Inside the damper of an artificial knee, this part divides a 25 mm bore in hard-anodised aluminium into two oil chambers. Either side may see 200 bar. It sits on the end of a 10 mm steel rod with 7.9 mm of M8 x 1 thread, and a coil spring of 19 mm outside diameter pushes on its lower face. The stroke is 47 mm. At the top of the stroke the bore begins to widen 7.7 mm above the part's lower face, and the seal must not reach that point. A 21.5 x 2 mm O-ring is to be used, with 1.2 mm back-up rings. The yearly number is 200.

Pressure comes from both sides, so the O-ring has a back-up ring on each. Together they need a groove 5 mm wide, with a root of 21.68 mm that squeezes the ring by 17 %. The groove lies in the middle of a 10 mm long piston. Its upper edge is 7.5 mm above the lower face, so the rings stay in the narrow bore at the top of the stroke.

The outside is 24.94 mm. That leaves a gap of 0.03 mm all round, which the back-up rings bridge.

The rod's thread goes right through and is bonded. At 200 bar the thrust is 9.8 kN. If the thread takes it all, over about 91 mm², this is 108 MPa in shear, which phosphor bronze carries. Bronze also slides well on the hard bore if the piston touches it. Every face is round, so it is simply turned from bar.

The model, in FreeCAD:

```python
"""Piston."""

import FreeCAD as App
import Part
from FreeCAD import Vector

bore_d = 25
piston_t = 10
backup_t = 1.2


def o_ring_groove(bore_size, cord, z):
    """A piston's or spigot's groove for 17 % squeeze."""
    return round(bore_size - 1.66 * cord, 2), z, {1: 1.3, 1.5: 2, 2: 2.6}[cord]


groove_d, groove_z, groove_width = o_ring_groove(bore_d, 2, piston_t / 2)
groove_width += 2 * backup_t
low, high = groove_z - groove_width / 2, groove_z + groove_width / 2

piston_d = bore_d - 0.06
edge = 0.4
thread_d = 8
lead = 0.3

# Points are (diameter, z)
points = [
    (thread_d + 2 * lead, 0),
    (thread_d, lead),
    (thread_d, piston_t - lead),
    (thread_d + 2 * lead, piston_t),
    (piston_d - 2 * edge, piston_t),
    (piston_d, piston_t - edge),
    (piston_d, high),
    (groove_d, high),
    (groove_d, low),
    (piston_d, low),
    (piston_d, edge),
    (piston_d - 2 * edge, 0),
]
half_section = Part.Face(Part.makePolygon([Vector(d / 2, 0, z) for d, z in points + points[:1]]))

result = half_section.revolve(Vector(0, 0, 0), Vector(0, 0, 1), 360)
Part.show(result)
```
